Please design the splitter plate for the arc chutes of a two-pole, 200 A, 240 V switch. Fifteen stand in each pole like the leaves of a fan, 4.5° apart, so the yearly need is 90,000.

All radii are from the shaft's axis. The contact arm, 6 mm thick, sweeps through the whole stack, out to radius 73.3. It draws an arc, which the plates must attract, pull outward and cut into short pieces. Irons on the arm, 25 mm wide in all, reach radius 58.5 and must pass freely.

The chute's cheeks are 20.6 mm apart. Each has a groove for every plate, 1.7 mm wide and 1.5 deep, from radius 75.9 to 86.1. The chute's crown begins at radius 93, and gas has to reach the vents in it. The plates see a brief arc at each of 3,000 transfers, in dry indoor air.

Steel attracts the arc, and at 90,000 a year a blanking die pays. The plate is stamped from 1.5 mm DC01 in one stroke, tumbled and zinc plated.

It runs from radius 63, 4.5 mm clear of the arm's irons, to 90, which leaves 3 mm for gas under the crown. An ear on each side, 10 mm long and 2 high, sits in the cheek's groove and fixes the plate without fasteners. The ears' tips are 23.4 mm apart. The plate's body is 19.4 mm wide, 0.6 mm clear of each cheek, so the 0.5 mm radius at the ear's root ends 0.1 mm short of the cheek. With a body of 20.4 mm, that radius would foul the groove's edge and hold each cheek 0.1 mm off.

An 11 mm notch lets the arm through with 2.5 mm on each side and 1.7 mm beyond its end. The steel legs beside it draw the arc into the notch. From radius 75 the notch narrows to a point at 81, set 2 mm off the middle. Every other plate is turned over, so the points of neighbours lie 4 mm apart. The arc is stretched sideways as it enters, and one die still makes every plate.

At radius 81, 4.5° leaves gaps of 4.9 mm.

The part in CadQuery (millimetres):

```python
"""Arc plate. The notch's point lies off the middle, and every other plate is turned over."""

import cadquery as cq

POLE_PITCH = 30
BARRIER = 3
PLAY = 0.1
ARM_REACH = 73
SIDE_PLAY = 0.2
CHUTE_WALL = 3
CHUTE_HALF = (POLE_PITCH - BARRIER) / 2 - SIDE_PLAY
PLATE_T = 1.5
PLATE_R = (63, 90)
PLATE_EAR, PLATE_EAR_R, PLATE_NOTCH, PLATE_CORNER = 2, (76, 86), 11, 0.5
PLATE_THROAT, PLATE_POINT = ARM_REACH + 2, (ARM_REACH + 8, 2)
PLATE_HALF = CHUTE_HALF - CHUTE_WALL - PLAY - PLATE_CORNER  # the radius at the ear's root ends short of the cheek


def arc_plate_corners():
    (near, far), (ear0, ear1) = PLATE_R, PLATE_EAR_R
    edge = [(PLATE_THROAT, PLATE_NOTCH / 2), (near, PLATE_NOTCH / 2), (near, PLATE_HALF), (ear0, PLATE_HALF), (ear0, PLATE_HALF + PLATE_EAR),
            (ear1, PLATE_HALF + PLATE_EAR), (ear1, PLATE_HALF), (far, PLATE_HALF)]
    return [*edge, *[(x, -y) for x, y in edge[::-1]], PLATE_POINT]


plate = (
    cq.Workplane("XY")
    .workplane(offset=-PLATE_T / 2)
    .polyline(arc_plate_corners())
    .close()
    .extrude(PLATE_T)
    .edges("|Z")
    .fillet(PLATE_CORNER)
)

result = plate
```
